Fingers press on the loops of these kitchen scissors with up to 300 N, and hands are often wet. Design the soft surface inside each loop.

The loop is glass-filled polypropylene. Measured from its mid-plane, its hole is about 59 x 34 mm. The wall of the hole is nearly upright for 2.8 mm to each side, then slopes back, at 35° from upright, as far as the loop's faces. The loop's faces are 9.8 mm apart at the hole's edge on the bar nearest the other loop, and about 6.5 mm at the far side. The part must end flush with them.

An oval of at least 50 x 25 mm must stay clear for three fingers. It must not peel or turn in use, or in a dishwasher at 70 °C, and must suit contact with food. There are two in each pair, 400,000 a year.

A separate ring pushed into the hole could work loose and let water behind it. I mould the liner in place as a second shot, in a thermoplastic elastomer of 40 to 50 Shore A that bonds to polypropylene. The sloping wall helps: the liner wraps over it on both sides, so it is keyed as well as bonded.

It is 1.5 mm thick at the mid-plane, which leaves about 56 x 31 mm for the fingers. The finger face is narrowest there and flares toward both faces of the loop, by 1.7 mm at 4.5 mm height on the thick side. The fingers therefore meet a rounded surface, with only a blunt corner of 120° or more where it ends at the loop's faces, and both mould halves can draw out of the opening. Toward the rims the liner thins to about 1 mm.

The model, in CadQuery:

```python
"""Liner, drawn where it sits in the scissors: their pivot is at the origin, the blade's tip toward +x, the other loop toward +y, and the loop's mid-plane is z = 0."""

import math
import cadquery as cq

HANDLE_HALF, WEDGE = 5.2, 2.5
EYE_Y, LINER_T = -10.5, 1.5
EYE = [(-69, -10.9), (-82, EYE_Y), (-95, EYE_Y), (-109, -13), (-112.5, -22.5), (-105.5, -33.5), (-94, -40.5), (-80, -41), (-67, -33), (-58.5, -24), (-57, -16), (-60.5, -12.5)]
FLARE = [(0, 0), (2, 0.2), (3.5, 0.8), (4.5, 1.7), (HANDLE_HALF, 2.7)]  # height, and how far the liner's face stands back from the eye
SEAT = [(0, LINER_T), (2.8, 1.6), (HANDLE_HALF, 3.3)]  # the same for its seat, the wall of the loop's hole, a crown that keys it


def leftward(curve, at):
    along = curve.tangentAt(at)
    return cq.Vector(-along.y, along.x, 0)


def eye_body(seat=False):
    """The finger opening, which flares toward both faces; or the liner's seat round it."""
    eye, spots = cq.Edge.makeSpline([cq.Vector(*p) for p in EYE], periodic=True), [k / 24 for k in range(24)]
    body = cq.Workplane("XY")
    for z, back in sorted({(side * z, back) for z, back in (SEAT if seat else FLARE) for side in (-1, 1)}):
        points = [eye.positionAt(at) - leftward(eye, at) * back + cq.Vector(0, 0, z) for at in spots]
        body = body.spline(points, periodic=True, makeWire=True)
    return body.loft(ruled=seat)


# the handle's two faces, which close toward -y
wedge = (
    cq.Workplane("YZ")
    .polyline([(0, HANDLE_HALF), (-HANDLE_HALF / math.tan(math.radians(WEDGE)), 0), (0, -HANDLE_HALF)])
    .close()
    .extrude(-130)
)

result = eye_body(seat=True).intersect(wedge).cut(eye_body())
```
